Please design the folding blade for the drone rotors that turn clockwise, seen from above. There are two blades to a rotor and three such rotors on a machine, so 2400 a year.

The blade swings on an upright steel sleeve of 10 mm diameter, 41 mm from the rotor's axis. It sits between two 20 mm PTFE washers that leave 10 mm for its root. The next rotor's axis is 815 mm away, and both discs need the same room, with a gap between them. Each blade must lift 31.5 N at 2900 rpm, and survive 73.5 N at 4400 rpm. Crews fold it by hand and knock it on things, so it is a spare part that should be cheap and all alike. It will be damp, sunlit and sprayed with chemicals.

Cheap, identical spares with a twisted shape call for injection moulding, in PA6 with 30% glass for stiffness.

The tip is 334 mm from the pivot, which makes a 750 mm propeller and leaves 65 mm between discs. Pitch falls from 23° near the root to 6° at the tip, as the air speed rises. The blade also climbs outward, so that its own pull takes off part of the bending from lift.

The root is 22 mm wide and 10 thick, and keeps that section to 14 mm from the pivot, past the washers. At 4400 rpm about 60 g centred 164 mm from the rotor's axis pulls 2.1 kN; beside the bore, 118 mm² carries it at 18 MPa, with the bending from lift on top. First mouldings need a spin test.

Solid nylon 10 mm thick would sink or void in our mould. A slide therefore cores a pocket from the trailing side, above mid-height, away from the face that lift stretches.

CAD program (FreeCAD, mm):

```python
"""Blade CW."""

import FreeCAD as App
import Part
from FreeCAD import Vector
from math import cos, pi, radians, sin, sqrt, tan

DRAFT = 1
BLADE_ROOT_T = 10
PIVOT_D = 10
BLADE = [(4, 9.5, -10.8, 7.4, 0, -1.5), (6, 10, -11.4, 7.4, 1, -1.5), (14, 11.5, -17, 7.2, 5, -1.5), (26, 12.5, -29, 6.2, 14, -0.6), (42, 13.5, -38, 5.1, 20, 0.6), (70, 14, -42, 4.4, 23, 1.8), (105, 13.5, -42, 4.1, 21, 2.2),
         (145, 12.5, -39.5, 3.7, 16.5, 2.4), (190, 11, -35, 3.3, 12.5, 2.8), (235, 9.3, -30, 2.8, 9.5, 3.4), (280, 7.5, -24.5, 2.3, 7.5, 4.4), (312, 6.2, -21, 2, 6.3, 5.2), (326, 4.5, -19.6, 1.8, 6, 5.6), (334, -4, -19, 1.5, 6, 5.8)]
BLADE_EDGE, CHORD_Z, BLADE_ROOT_D, BLADE_STATIONS = 1, BLADE[0][5], 22, 24
BLADE_ROOT_L, BLADE_ROOT_TAPER = 14, 0.2  # the root keeps its full width and thickness past the washers, and its flanks have draft
WEDGE_L, WEDGE_HALF, WEDGE_RIDGE, WEDGE_TOP = 42, 9, 0.3, 4.3  # blends the root into the blade's back and face
BLADE_POCKET, BLADE_POCKET_Z, BLADE_POCKET_R = [(-15, 7, 30, 2.4), (6.5, 7.5, 26, 1.9)], 1.7, 0.7
EYE_CORES, EYE_CORE_D, EYE_CORE_DEPTH = [(4.5, y) for y in (-7.3, 7.3)], 2, 4.5  # under the upper washer
CAMBER = 0.03  # of the chord; a rotor lifts 63 N at 2900 rpm, and is sized for 147 N at 4400


def cone(d0, d1, start, end):
    way = Vector(*end) - Vector(*start)
    return Part.makeCone(d0 / 2, d1 / 2, way.Length, Vector(*start), way)


def outline(corners, x):
    """A closed wire through corners (y, z), at x."""
    points = [Vector(x, y, z) for y, z in corners]
    return Part.makePolygon(points + points[:1])


def mirrored(corners):
    return corners + [(-x, *rest) for x, *rest in corners[::-1]]


def between(rows, x):
    """The row at x, on curves that pass through the given rows and never overshoot them."""
    rates = [[(v - u) / (b[0] - a[0]) for u, v in zip(a, b)] for a, b in zip(rows, rows[1:])]
    slopes = [rates[0], *([2 * p * q / (p + q) if p * q > 0 else 0 for p, q in zip(a, b)] for a, b in zip(rates, rates[1:])), rates[-1]]
    k = max(i for i, row in enumerate(rows[:-1]) if row[0] <= x)
    h = rows[k + 1][0] - rows[k][0]
    t = (x - rows[k][0]) / h
    return [(1 - t) ** 2 * ((1 + 2 * t) * a + t * h * p) + t * t * ((3 - 2 * t) * b + (t - 1) * h * q) for a, b, p, q in zip(rows[k], rows[k + 1], slopes[k], slopes[k + 1])]


def chord(row):
    """Leading and trailing edge of a blade section, as (y, z)."""
    _, lead, trail, _, angle, height = row
    return [(y, y * tan(radians(angle)) + height) for y in (lead, trail)]


def spline(points, parameters):
    curve = Part.BSplineCurve()
    curve.interpolate(Points=points, Parameters=parameters)
    return curve.toShape()


def aerofoil(row):
    (y0, z0), (y1, z1) = chord(row)
    swell = [(0, 0), (0.03, 0.42), (0.12, 0.8), (0.3, 1), (0.55, 0.85), (0.8, 0.45), (1, 0)]
    middle = [(y0 + (y1 - y0) * f, z0 + (z1 - z0) * f + 4 * CAMBER * (y0 - y1) * f * (1 - f), h) for f, h in swell]
    above = min(0.75, 0.5 + row[0] / 240)  # the shank is as full below as above
    back, face = [[Vector(row[0], y, z + side * BLADE_EDGE / 2 + share * h * (row[3] - BLADE_EDGE)) for y, z, h in middle]
                  for side, share in ((1, above), (-1, above - 1))]
    parameters = [sqrt(f) for f, _ in swell]
    return Part.Wire([spline(back, parameters), Part.makeLine(back[-1], face[-1]), spline(face, parameters), Part.makeLine(face[0], back[0])])


def blade_body():
    first, last = BLADE[0][0], BLADE[-1][0]
    sections = [aerofoil(between(BLADE, first + (last - first) * (1 - cos(pi * k / BLADE_STATIONS)) / 2)) for k in range(BLADE_STATIONS + 1)]
    return Part.makeLoft(sections, True, False, False, 8)


def blade_root():
    """The round end and the neck, which runs out as a wedge: to a point on the back, and twisted into the face."""
    r, half = BLADE_ROOT_D / 2, BLADE_ROOT_T / 2
    flank = [(r - BLADE_ROOT_TAPER, -half), (r, CHORD_Z), (r - BLADE_ROOT_TAPER, half)]
    *_, angle, height = between(BLADE, WEDGE_L)
    lead, trail = [[(y, y * tan(radians(angle)) + height + up) for up in (0, BLADE_EDGE)] for y in (WEDGE_HALF, -WEDGE_HALF)]
    neck, end = mirrored(flank), [*lead, *mirrored([(WEDGE_RIDGE, WEDGE_TOP)]), *trail[::-1]]
    eye = Part.Face(outline([(0, -half), *flank, (0, half)], 0)).revolve(Vector(0, 0, 0), Vector(0, 0, 1), 180)
    shank = Part.Face(outline(neck, 0)).extrude(Vector(BLADE_ROOT_L, 0, 0))
    wedge = Part.makeLoft([outline(neck, BLADE_ROOT_L), outline(end, WEDGE_L)], True, True)
    return eye.fuse([shank, wedge]).removeSplitter()


def blade_pins():
    """The eye, which swings on the steel sleeve."""
    return [cone(PIVOT_D + 0.2, PIVOT_D + 0.3, (0, 0, CHORD_Z), (0, 0, s * BLADE_ROOT_T / 2)) for s in (-1, 1)]


def slot(y, inner, outer, height):
    """A slot's wire across y, from inner to outer along x."""
    r, z = height / 2, BLADE_POCKET_Z
    a, b = Vector(inner + r, y, z - r), Vector(outer - r, y, z - r)
    c, d = Vector(outer - r, y, z + r), Vector(inner + r, y, z + r)
    return Part.Wire([Part.makeLine(a, b), Part.Arc(b, Vector(outer, y, z), c).toShape(),
                      Part.makeLine(c, d), Part.Arc(d, Vector(inner, y, z), a).toShape()])


def blade_pocket():
    """Its outer end slants toward the mouth, so that the spin empties it."""
    pocket = Part.makeLoft([slot(*row) for row in BLADE_POCKET], True, True)
    floor = BLADE_POCKET[-1][0]
    return pocket.makeFillet(BLADE_POCKET_R, [e for e in pocket.Edges if abs(e.CenterOfMass.y - floor) < 0.01])


def eye_cores():
    r, taper = EYE_CORE_D / 2, EYE_CORE_DEPTH * tan(radians(DRAFT))
    # the rounded corner at the core's tip
    x = r - taper - BLADE_POCKET_R * tan(radians(90 - DRAFT) / 2)
    z = BLADE_POCKET_R - EYE_CORE_DEPTH
    start, middle, end = [Vector(x + BLADE_POCKET_R * cos(a), 0, z - BLADE_POCKET_R * sin(a))
                          for a in (radians(90), radians(90 + DRAFT) / 2, radians(DRAFT))]
    tip, rim, top = Vector(0, 0, -EYE_CORE_DEPTH), Vector(r, 0, 0), Vector(0, 0, 0)
    profile = Part.Wire([Part.makeLine(tip, start), Part.Arc(start, middle, end).toShape(),
                         Part.makeLine(end, rim), Part.makeLine(rim, top), Part.makeLine(top, tip)])
    core = Part.Face(profile).revolve(Vector(0, 0, 0), Vector(0, 0, 1), 360)
    return [core.translated(Vector(x, y, BLADE_ROOT_T / 2)) for x, y in EYE_CORES]


def make_blade_ccw():
    blade = blade_body().fuse(blade_root())
    return blade.cut([*blade_pins(), *eye_cores(), blade_pocket()])


result = make_blade_ccw().mirror(Vector(0, 0, 0), Vector(0, 1, 0))
Part.show(result)
```
